Six 21700 cells stand upright in a drone's battery pack, in two columns and three rows at a pitch of 22.5 mm both ways. They must not touch each other or the case, even in a hard landing. Design the holder that grips them near the top, from 54 to 60 mm above their feet.

The cells are 21.3 mm across, at most 21.7, and will be bonded in. At this height the case is 45.5 x 68 mm inside, with corners of 11.5 mm radius. At the middle of one short end, a key 5.3 mm wide stands inward to 30 mm from the pack's centre. Sense leads run up the pack in the two spaces where four cells meet.

If a cell fails it burns, so the holder must not feed the fire. Weight counts. 800 a year.

Only the spaces between round cells need filling, so the holder is a spider and not a full plate. One bar runs along the pack and two run across it, between the rows. Their ends come within 0.1 mm of the case and hold the block of cells in the middle.

The pockets are 21.7 mm, for the thickest cell. At a pitch of 22.5 mm that leaves a web of 0.8 mm between neighbours, and cells of the usual size stand 1.2 mm apart.

An 8 mm hole where four cells meet passes the sense leads, with about 1 mm of plastic left round it. A notch clears the key.

The holder is moulded in flame-retardant PC-ABS. It is 6 mm high, enough to bond to, and parts at mid-height, with 0.6° of draft each way so that the thin webs release from both halves of the mould.

CAD program (CadQuery, mm):

```python
"""Upper holder. The origin is on the pack's middle line, at the holder's underside, 54 mm above the cells' feet."""

import math
import cadquery as cq

CELL_D = 21.3
CELL_PITCH = 22.5
CELL_ROOM = 21.7  # the thickest that such cells come
HOLDER_BAR, HOLDER_H, HOLDER_RISES = 13, 6, (5, 54)
CASE_WALL = 1.5
PACK_DRAFT = 0.6
CASE_W = CELL_PITCH + CELL_D + 2 * CASE_WALL + 0.4
CASE_L = CASE_W + CELL_PITCH
GROOVE_W, GROOVE_DEPTH = 3.6, 4  # the key that lets a pack in one way round only
MONITOR_Z, MONITOR_T = 4.2, 1.2
PAD_FITTED = 1.9
BARRIER_T = 0.5
STRIP_T = 0.3
STRIP_Z = MONITOR_Z + MONITOR_T + PAD_FITTED + BARRIER_T
CELL_Z = STRIP_Z + STRIP_T


def tan(degrees):
    return math.tan(math.radians(degrees))


CELLS = [(column * CELL_PITCH / 2, row * CELL_PITCH) for row in (-1, 0, 1) for column in (-1, 1)]

BALANCE_WAYS = [(0, CELL_PITCH / 2), (0, -CELL_PITCH / 2)]
rise = HOLDER_RISES[1]

z, inset = CELL_Z + rise, -CASE_WALL - 0.1
draft = z * tan(PACK_DRAFT)
width, length = CASE_W + 2 * (inset + draft), CASE_L + 2 * (inset + draft)

# The key's groove in the +y end; it narrows as the outline grows.
half = GROOVE_W / 2 - inset - draft
floor = CASE_L / 2 - GROOVE_DEPTH + inset + draft
mouth = CASE_L / 2 + draft + 1.2
radius = half - 0.3

middle = (0, 0, HOLDER_H / 2)
crossbars = (
    cq.Workplane("XY", origin=middle)
    .pushPoints(BALANCE_WAYS)
    .rect(width, HOLDER_BAR)
    .extrude(HOLDER_H / 2, taper=PACK_DRAFT)
)

# The upper half, drafted from the middle; the lower half mirrors it.
holder = (
    cq.Workplane("XY", origin=middle)
    .rect(HOLDER_BAR, length)
    .extrude(HOLDER_H / 2, taper=PACK_DRAFT)
    .union(crossbars)
    .pushPoints(CELLS)
    .circle(CELL_ROOM / 2)
    .cutBlind(HOLDER_H / 2, taper=-PACK_DRAFT)
    .pushPoints(BALANCE_WAYS)
    .circle(4)
    .cutBlind(HOLDER_H / 2, taper=-PACK_DRAFT)
)
groove = (
    cq.Workplane("XY", origin=middle)
    .moveTo(-half, mouth)
    .lineTo(-half, floor + radius)
    .tangentArcPoint((radius, -radius))
    .lineTo(half - radius, floor)
    .tangentArcPoint((radius, radius))
    .lineTo(half, mouth)
    .close()
    .extrude(HOLDER_H / 2, taper=-PACK_DRAFT)
)
holder = holder.cut(groove).mirror("XY", middle, union=True)

result = holder
```
